A floor-standing robot is carried by a square steel deck, and this part holds up one corner of it, with its axis 41 mm in from both deck edges. It fills the 105 mm between the underside of the deck and an 82 mm wide steel foot plate, which has an 8 mm vent hole on the part's axis, and must not stand out past the deck's edges. When the robot runs into a stop at full speed the part sees up to 5 kN along its axis and 2 kN sideways; it works indoors in oil mist, and 1,200 are needed a year.

The part is a short column with some side load, so a closed section suits it in every direction. I take 70 mm square tube with a 4 mm wall in S235, sawn square to 105 mm. No other machining is needed: the hole in the foot plate lets the hot air out when both ends are welded shut.

With 41 mm from axis to deck edge, a half width of 35 mm leaves a 6 mm ledge outside for the weld to deck and foot plate. The 4 mm wall is easy to weld to thicker plate.

Stress does not set the size. The section has about 1,015 mm², so 5 kN gives 5 MPa. The side load over the full height, 2 kN × 105 mm = 210 N m, adds about 10 MPa. The wide section is there for a stiff, square corner. Paint follows after welding.

The part in build123d (millimetres):

```python
"""Platform leg."""

from build123d import *

DECK = 125  # top of the platform
PLATE_T = 12
LEG, LEG_WALL = 70, 4
PAD_T = 8
LEG_H = DECK - PLATE_T - PAD_T
width = LEG
height = LEG
wall = LEG_WALL
length = LEG_H

with BuildPart() as tube:
    with BuildSketch():
        RectangleRounded(width, height, 2 * wall)
        RectangleRounded(width - 2 * wall, height - 2 * wall, wall, mode=Mode.SUBTRACT)
    extrude(amount=length)

result = tube.part
```
